At the tail of a racing quadcopter's pod, a small cross-piece has to carry the video antenna, which weighs 9 g, stands 68 mm tall and is hit whenever the aircraft tumbles. It rests on two metal rails that lie from 10 to 16 mm either side of the centreline and slope down toward the tail at 49°, in seats 9 mm wide, and meets an M3 thread 12.8 mm out on each side; countersinks 5.7 mm wide are wanted there. The antenna screws on to a 1/4-36 SMA bulkhead connector on the centreline, 6.35 mm across, with an 8 mm hexagon below and a 10 mm toothed washer above. One goes on each of 1,500 aircraft a year.

Connector and rails should stay electrically apart, and the part is flat, so it is routed from 1.5 mm phenolic laminate.

The strip is 32 mm long, flush with the rails' outer faces, and 8.6 mm wide, which leaves 0.4 mm of play in the seats. That width can't hold the connector's 6.5 mm hole and a 10 mm washer. A round boss of 5.7 mm radius, set 2 mm toward one long edge, therefore widens the middle to 12 mm, and 2 mm fillets blend it in. The washer's teeth bear on laminate all round.

The countersinks are 1.25 mm deep in a 1.5 mm plate, so only 0.25 mm is left under the cone. That thin lip, the 0.35 mm between each countersink's rim and the end of the strip, and the 3 and 2.5 mm of laminate on either side of the connector's hole are the weak places in a tumble, and have to be drop-tested.

The model, in CadQuery:

```python
"""Antenna bridge. x runs down the slope of the rails."""

import cadquery as cq

PLATE_T = 1.5
M3_CLEAR = 3.2
SINK_D = 5.7  # countersink for DIN 7991 M3
RAIL_T = 6
RAIL_IN = 10
RAIL_OUT = RAIL_IN + RAIL_T
BRIDGE_W = 8.6
BRIDGE_SCREW_Y = 12.8
SMA_DROP, SMA_HOLE_D, SMA_BOSS_R = 2, 6.5, 5.7  # takes a 1/4-36 SMA bulkhead

boss = cq.Workplane("XY").center(SMA_DROP, 0).circle(SMA_BOSS_R).extrude(PLATE_T)

bridge = (
    cq.Workplane("XY")
    .rect(BRIDGE_W, 2 * RAIL_OUT)
    .extrude(PLATE_T)
    .edges("|Z")
    .fillet(0.5)
    .union(boss)
)

# corners where the boss leaves the plate
bridge = (
    bridge.edges("|Z")
    .edges(
        cq.selectors.BoxSelector(
            (0, -SMA_BOSS_R, 0), (BRIDGE_W / 2 + 0.1, SMA_BOSS_R, PLATE_T)
        )
    )
    .fillet(2)
)

bridge = (
    bridge.faces(">Z")
    .workplane(origin=(0, 0, PLATE_T))
    .pushPoints([(SMA_DROP, 0)])
    .hole(SMA_HOLE_D)
    .faces(">Z")
    .workplane(origin=(0, 0, PLATE_T))
    .pushPoints([(0, BRIDGE_SCREW_Y), (0, -BRIDGE_SCREW_Y)])
    .cskHole(M3_CLEAR, SINK_D, 90)
)

result = bridge
```
